The heat sink of a 95 W server processor has a flat copper base. This part is the large stack of cooling surface in its middle, and gives off about 70 W.

- Base: 78 mm along the air stream and 84.4 mm across, nickel plated. Datum: the centre of its top face.
- Four spring-loaded screws with 8 mm heads stand at 33.5 mm along and 37.5 mm across from the centre.
- Shorter stacks take the strips beyond 27.15 mm across, and may touch this part.
- The blade's cover lies 30 mm above the base.
- Air: about 2.6 l/s through this part, at little fan pressure, entering at up to 37 °C.
- Heat must pass from the base with no dry joint.
- Two in each blade, 60,000 a year.

Little air and 70 W call for much surface with open channels. I use 31 plates of 0.3 mm aluminium at 1.8 mm pitch, each 73 mm long and 28 mm high. That gives 31 x 2 x 73 x 28 mm², or 0.127 m². The air runs at about 2 m/s in the 1.5 mm gaps.

An extrusion would need gaps some 18 times as deep as they are wide, which is hard on its die. Stamped plates that zip together have no such limit.

Each plate but the last has a flange along both long edges, which sets the pitch. The lower flange is unbroken, so the stack meets the base in a closed face for solder. The upper one is interrupted at 19 mm either side of the middle, where the plates lock into each other. Nickel plating lets the solder wet the aluminium.

The stack is 54.3 mm wide, so the side stacks fit against it, and it ends 2 mm below the cover.

The part in FreeCAD (millimetres):

```python
"""Middle fins. x points up from the base's top face, y runs along the air stream from the base's centre, and z runs across.

z = 0 is the first plate's outer face; the base's centre is at z = 27.15.
"""

import FreeCAD as App
import Part
from FreeCAD import Vector

FIN_H = 28
FIN_T = 0.3
FIN_PITCH = 1.8
FINS = {"middle": (73, 31), "end": (51, 9)}  # length, plates
FIN_LOCK = 19


def fin_flanges(length):
    """Spans of the top flange; the gaps are the plates' locks."""
    return [(-length / 2, -FIN_LOCK - 0.4), (-FIN_LOCK + 0.4, FIN_LOCK - 0.4), (FIN_LOCK + 0.4, length / 2)]


kind = "middle"

length, count = FINS[kind]
stack = (count - 1) * FIN_PITCH + FIN_T

fins = [Part.makeBox(FIN_H, length, FIN_T, Vector(0, -length / 2, i * FIN_PITCH)) for i in range(count)]
base = Part.makeBox(FIN_T, length, stack, Vector(0, -length / 2, 0))
flanges = [
    Part.makeBox(FIN_T, v1 - v0, stack, Vector(FIN_H - FIN_T, v0, 0))
    for v0, v1 in fin_flanges(length)
]

result = base.multiFuse(fins + flanges).removeSplitter()
Part.show(result)
```
